Above the upper goods compartment, under the robot's head, there is a recess that a white rim has to close. Origin on the floor between the drive wheels, front towards -y.

The rim stands on the cabin frame, whose top is at z 905 and front edge at y -215; there are 4 mm holes at x ±70, y -203, open from below. Under the frame hangs the compartment's ceiling, with its top at z 899 and its front edge at y -228; it is fitted after the rim and covers the holes. The head starts at z 932.5. The doors' inner panels end at z 896, and their shut skins reach 12 mm inside the body's surface; round the black sheet they go about 15 mm in, to 7 mm in front of the rim's flat face behind it.

In the middle the rim carries a thin black sheet with a foam border on a flat face. That face leans back 15 degrees and passes y -225, z 915. Sheet and border reach down to z 900 and, at z 930, out to x ±94. The shut doors press on the foam with a few newtons. An ultraviolet lamp works in the compartment below. 3,000 a year.

The rim has to stay white near an ultraviolet lamp, so I mould it in ASA, which yellows more slowly than ABS. Walls and top flange are 2.5 mm.

From the side it is an angle: a front wall from z 899.5 to 931 and a flange back along the top. The wall follows the body 17 mm inside its surface, 5 mm behind the shut skins. In the middle it becomes the flat, 15 degree face for sheet and foam. The flange stiffens it against the foam's push and is cut away behind, where nothing needs it.

Two bosses hang from the flange onto the frame and take 3.5 mm thread-forming screws from below, so no screw shows.

The mould opens upwards. Two rows of five 2 mm holes beside the black sheet run square to the leaning face, across that direction. They are drilled afterwards in a jig, which saves slides in the mould.

The part in CadQuery (millimetres):

```python
"""Chin."""

import math
import cadquery as cq

TRUNK = (
    (20, 215, -251, -30, 255, 0.52, 0.52),
    (84, 217, -254, -30, 258, 0.52, 0.52),
    (140, 223, -264, -30, 267, 0.53, 0.52),
    (206, 228, -270, -30, 273, 0.54, 0.52),
    (300, 229.5, -273, -30, 274.5, 0.54, 0.52),
    (450, 229.5, -274.5, -30, 272, 0.54, 0.52),
    (575, 229.5, -274.5, -30, 264, 0.54, 0.52),
    (700, 229.5, -273, -30, 252, 0.54, 0.52),
    (800, 229, -268, -30, 240, 0.54, 0.52),
    (855, 227, -261, -30, 232, 0.55, 0.52),
    (895, 221, -253, -30, 226, 0.57, 0.52),
    (940, 210, -241, -30, 219, 0.61, 0.52),
)
THIN = 2.5
LEVEL = 347  # from the lower cabin to the upper one
NOTCH = cq.Plane((0, -253.5, 891), (1, 0, 0), (0, -0.966, 0.259))  # on the body's surface; the flat face lies CHIN_DEPTH behind it
CHIN_DEPTH = 21.5
CHIN_Z = (899.5, 931)
CHIN_INSET = 17
CHIN_HOLE = 2
BROW_SCREWS = ((70, -203),)  # hold the chin to the frame
DECK_T = 3
ROOF = 555
ROOF_TOP = ROOF + DECK_T


def row_at(rows, z):
    """The row at height z, on curves that pass through the given rows and never overshoot them."""
    rates = [[(v - u) / (b[0] - a[0]) for u, v in zip(a, b)] for a, b in zip(rows, rows[1:])]
    inner = [[2 * p * q / (p + q) if p * q > 0 else 0 for p, q in zip(a, b)] for a, b in zip(rates, rates[1:])]
    slopes = [rates[0], *inner, rates[-1]]
    k = min(max(sum(r[0] <= z for r in rows) - 1, 0), len(rows) - 2)
    h = rows[k + 1][0] - rows[k][0]
    t = (z - rows[k][0]) / h
    weights = ((1 + 2 * t) * (1 - t) ** 2, t * t * (3 - 2 * t), t * (1 - t) ** 2 * h, t * t * (t - 1) * h)
    return [
        sum(w * v for w, v in zip(weights, column)) for column in zip(rows[k], rows[k + 1], slopes[k], slopes[k + 1])
    ]


def corner(t, full):
    """A point on a full, rounded corner that runs from (0, 1) to (1, 0)."""
    weights = [math.comb(4, k) * t**k * (1 - t) ** (4 - k) for k in range(5)]
    handles = (0, full, 0.98, 1, 1)
    return sum(w * h for w, h in zip(weights, handles)), sum(w * h for w, h in zip(weights, handles[::-1]))


def on_row(row, turn):
    """The point of a row at turn 0 (front), 1 (side) to 2 (back)."""
    z, half, front, wide, back, full_front, full_back = row
    u, v = corner(turn, full_front) if turn <= 1 else corner(2 - turn, full_back)
    return cq.Vector(half * u, wide + v * ((front if turn <= 1 else back) - wide), z)


def section(rows, z, inset=0.0):
    """The closed outline at height z, inset square to the skin."""
    row, below, above = (row_at(rows, z + step) for step in (0, -0.5, 0.5))
    points, turns = [], [k / 6 for k in range(13)]
    for turn in turns:
        out = (on_row(row, turn + 0.001) - on_row(row, turn - 0.001)).cross(Z).normalized()
        climb = on_row(above, turn) - on_row(below, turn)
        point = on_row(row, turn) - out * (inset * math.hypot(1, climb.dot(out)))
        points.append(cq.Vector(point.x if 0 < turn < 2 else 0, point.y, z))
    ends = [cq.Vector(4 * full * (row[1] - inset), 0, 0) for full in (row[5], -row[6])]
    right = cq.Edge.makeSpline(points, tangents=ends, parameters=turns, scale=False)
    left = cq.Edge.makeSpline(
        [cq.Vector(-p.x, p.y, p.z) for p in points[::-1]], tangents=ends[::-1], parameters=turns, scale=False
    )
    return cq.Wire.assembleEdges([right, left])


Z = cq.Vector(0, 0, 1)
PILOT = {2.9: 2.3, 3.5: 2.8}  # holes for thread-forming screws


def both(points):
    """Points on the right, and their twins on the left."""
    return [(side * x, y) for x, y in points for side in (1, -1)]


def bosses(places, seat, screw, length):
    """Cored screw bosses, from their seat towards the wall that carries them."""
    base = cq.Workplane("XY", origin=(0, 0, seat)).pushPoints(places)
    cores = base.circle(PILOT[screw] / 2).extrude(length, taper=0.55)
    return base.circle((2 * screw + 0.5) / 2).extrude(length, taper=-0.7).cut(cores)


def ring(z0, z1, inset0, inset1, rows=TRUNK):
    """A short, straight-sided stretch of the skin."""
    return cq.Workplane(obj=cq.Solid.makeLoft([section(rows, z0, inset0), section(rows, z1, inset1)], True))


def behind_notch(depth):
    """All that lies deeper than this behind the NOTCH plane."""
    return cq.Workplane(NOTCH).workplane(offset=-depth).center(0, -250).rect(600, 1100).extrude(depth - 800)


def brow(z0, z1, seat, outer, inner, back):
    """A rim over a cabin's mouth, with a top flange and two bosses that stand on the frame."""
    body = (
        cq.Workplane("XY", origin=(0, (back - 300) / 2, z0))
        .rect(600, back + 300)
        .extrude(z1 - z0, taper=1)
    )
    hollow = cq.Workplane("XY", origin=(0, -150, z0 - 1)).rect(600, 300).extrude(z1 - THIN - (z0 - 1))
    mouth = (
        cq.Workplane("XY", origin=(0, 0, z0))
        .polyline([(150, -192), (212, -120), (-212, -120), (-150, -192)])
        .close()
        .extrude(z1 + 1 - z0)
        .edges("|Z")
        .edges("<Y")
        .fillet(40)
    )
    return (
        outer.intersect(body)
        .cut(inner.intersect(hollow).cut(bosses(both(BROW_SCREWS), seat, 3.5, 40)))
        .cut(mouth)
    )


def chin_moulding():
    z0, z1 = CHIN_Z
    walls = [
        ring(z0 - 2, z1 + 2, CHIN_INSET + by, CHIN_INSET + by).intersect(behind_notch(CHIN_DEPTH + by))
        for by in (0, THIN)
    ]
    return brow(z0, z1, ROOF_TOP + LEVEL, *walls, -164)


def chin_holes():
    """A row of small holes beside each slanted edge of the black insert."""
    row = [(82 + 3.5 * k, 26 + 4 * k) for k in range(5)]
    return (
        cq.Workplane(NOTCH)
        .workplane(offset=-CHIN_DEPTH)
        .pushPoints(both(row))
        .circle(CHIN_HOLE / 2)
        .extrude(-THIN)
    )


result = chin_moulding().cut(chin_holes())
```
